A deep-sea camera is started by screwing a magnet into its housing and stopped by taking it out. Please design the piece that carries the magnet; we need two a year.

The housing has a blind M10 hole with 17 mm of full thread, open to the sea. Depths count from the housing's surface, along the hole's axis. The switch's tip is 24.5 mm deep and 11 mm to one side, behind metal, and wants the magnet within 25 mm. The magnet is a bought rod, 6 mm across and 10 mm long. A rubber washer, 15 mm outside, 10.2 mm bore and 2 mm thick, lies on the surface and is squeezed to 1.6 mm so that the key can't shake loose.

A lens cover's edge passes 13 mm from the hole's axis. A 5 mm lanyard must stay on the piece. Crews turn it by hand in wet gloves.

The body must not shield the magnet, so it is aluminium, 6061-T6, turned from bar and hard anodised against the sea.

The magnet is glued into a 6.1 mm bore in the tip. With the washer squeezed, the tip is 16 − 1.6 = 14.4 mm deep, short of the thread's end. From there to the switch's tip is √(10.1² + 11²) = 15 mm, inside the 25 mm allowed.

The M10 thread is 13 mm long, with a 3 mm relief of 7.8 mm diameter under the shoulder, so that the shoulder closes fully on the washer. The magnet's bore stops 3 mm before the relief and leaves that neck solid.

A 14 mm neck covers most of the washer and carries the lanyard. A 24 mm ball at its end gives gloves a grip. Its 12 mm radius passes inside the 13 mm to the lens cover.

The ball stops the lanyard at one end only: once the key is out, a loop round a plain 14 mm neck can slip off over the 10 mm thread. So the neck has a groove turned round it, 6 mm wide, 8 mm across its floor and with edges rounded to 1 mm, its middle 12 mm above the shoulder. A fixed loop tied close round that floor measures about 25 mm inside and can't climb over the neck, which is 44 mm round. The key turns freely in it, where a cord tied through the neck would wind up in the nine turns or so that it takes to screw home.

The model, in CadQuery:

```python
"""Key. The magnetic key: screwed home, its magnet closes the switch in the housing. Its shoulder is z = 0, 1.6 above the housing's surface, and its tip points down."""

import cadquery as cq

CAP_EDGE = 1
KEY_D = 10
KEY_THREAD, KEY_RELIEF, KEY_RELIEF_D, KEY_NECK_D, KEY_BALL_D, KEY_BALL_Z = 13, 3, 7.8, 14, 24, 48
KEY_GROOVE_D, KEY_GROOVE_W, KEY_GROOVE_Z, KEY_GROOVE_R = 8, 6, 12, 1  # keeps the lanyard's loop on the neck
MAGNET_L = 10
MAGNET_BORE = 6.1

tip, ball = -KEY_THREAD - KEY_RELIEF, KEY_BALL_Z - KEY_THREAD - KEY_RELIEF
low, high = KEY_GROOVE_Z - KEY_GROOVE_W / 2, KEY_GROOVE_Z + KEY_GROOVE_W / 2  # the groove's sides

key = (
    cq.Workplane("XZ")
    .polyline([
        (0, tip + MAGNET_L), (MAGNET_BORE / 2, tip + MAGNET_L), (MAGNET_BORE / 2, tip),
        (KEY_D / 2 - CAP_EDGE, tip), (KEY_D / 2, tip + CAP_EDGE), (KEY_D / 2, -KEY_RELIEF),
        (KEY_RELIEF_D / 2, -KEY_RELIEF), (KEY_RELIEF_D / 2, 0), (KEY_NECK_D / 2, 0),
        (KEY_NECK_D / 2, low), (KEY_GROOVE_D / 2, low), (KEY_GROOVE_D / 2, high), (KEY_NECK_D / 2, high),
        (KEY_NECK_D / 2, ball), (0, ball),
    ])
    .close()
    .revolve(360, (0, 0, 0), (0, 1, 0))
    .edges("%CIRCLE")
    .filter(lambda e: low - 0.1 < e.Center().z < high + 0.1)
    .fillet(KEY_GROOVE_R)
)
key = key.union(cq.Workplane("XY").sphere(KEY_BALL_D / 2).translate((0, 0, ball)))

result = key
```
